A drone's pack is changed in the field by hand, from the rear, with a sensor still hanging underneath. Design what the pack lies on.

Datum: midway between the four fixing points; y aft.
- Fixing points: x = ±65, y = ±60. At each, a clamp's flat foot lies above and a sensor post below, whose M4 stud screws up into the clamp.
- Pack: 100 wide, 195 long, 76 high, 2.9 kg, centred at y = 22, on a 1 mm rubber pad.
- There are 7.5 mm of free height above the pack for lifting it.
- Two straps, 20 mm wide, go round pack and tray at y = -30 and 90.
- The pack must not slide forward or back, even if a strap is loose.
- The sensor weighs 3.4 kg.
- 120 a year.

One flat blank with two bends does the job. It is laser-cut from 2 mm 5052, which takes a 2 mm inner radius without cracking.

The front is bent up 24 mm as a stop to push the pack against. The rear lip is only 9 mm high and stands 6 mm above the pad, so the pack clears it within the free height and then drops behind it. There is 1 mm of play at each end.

Four ears, 20 mm wide, reach out to the fixing points. Post and clamp grip the ear between them, so the sensor's weight goes through the stud and not through the sheet. The floor is exactly as wide as the pack, so the straps lie tight on both and hold it sideways. Three windows of 70 x 42 mm save weight.

The model, in CadQuery:

```python
"""Battery tray. The pack slides in from behind over the lip, meets the front stop and drops between the two."""

import math

import cadquery as cq

CLEAR = {3: 3.4, 4: 4.5}
RAIL_X = 65
BATTERY = (100, 195, 76)
TRAY_Y = 22
TRAY_T = 2
TRAY_BEND = 2
PACK_PLAY = 1
TRAY_ENDS = (24, 9)
TRAY_EAR = 20
CLAMP_YS = (-60, 60)
PAYLOAD_POSTS = [(a * RAIL_X, y) for a in (1, -1) for y in CLAMP_YS]
TRAY_HALF = BATTERY[1] / 2 + PACK_PLAY - TRAY_BEND  # from the middle of the pack to the start of each bend


def tray_floor():
    """The tray's floor with its four ears."""
    ears = (
        cq.Workplane("XY")
        .pushPoints([(0, y) for y in CLAMP_YS])
        .rect(2 * RAIL_X + TRAY_EAR, TRAY_EAR)
        .extrude(TRAY_T)
    )
    windows = (
        cq.Workplane("XY")
        .center(0, TRAY_Y)
        .rarray(1, 58, 1, 3)
        .rect(70, 42)
        .extrude(TRAY_T)
        .edges("|Z")
        .fillet(8)
    )
    return (
        cq.Workplane("XY")
        .pushPoints([(0, TRAY_Y)])
        .rect(BATTERY[0], 2 * TRAY_HALF)
        .extrude(TRAY_T)
        .union(ears)
        .edges("|Z")
        .filter(lambda e: abs(e.Center().y) < CLAMP_YS[1] + TRAY_EAR / 2 + 1)
        .fillet(4)
        .cut(windows)
        .pushPoints(PAYLOAD_POSTS)
        .circle(CLEAR[4] / 2)
        .cutThruAll()
    )


outer = TRAY_BEND + TRAY_T
diag = math.sqrt(0.5)
tray = tray_floor()
for b, high in zip((-1, 1), TRAY_ENDS):
    y = TRAY_Y + b * TRAY_HALF
    end = (
        cq.Workplane("YZ")
        .moveTo(y, 0)
        .threePointArc((y + b * outer * diag, outer - outer * diag), (y + b * outer, outer))
        .lineTo(y + b * outer, high)
        .lineTo(y + b * TRAY_BEND, high)
        .lineTo(y + b * TRAY_BEND, outer)
        .threePointArc((y + b * TRAY_BEND * diag, outer - TRAY_BEND * diag), (y, TRAY_T))
        .close()
        .extrude(BATTERY[0] / 2, both=True)
    )
    tray = tray.union(end)

result = tray
```
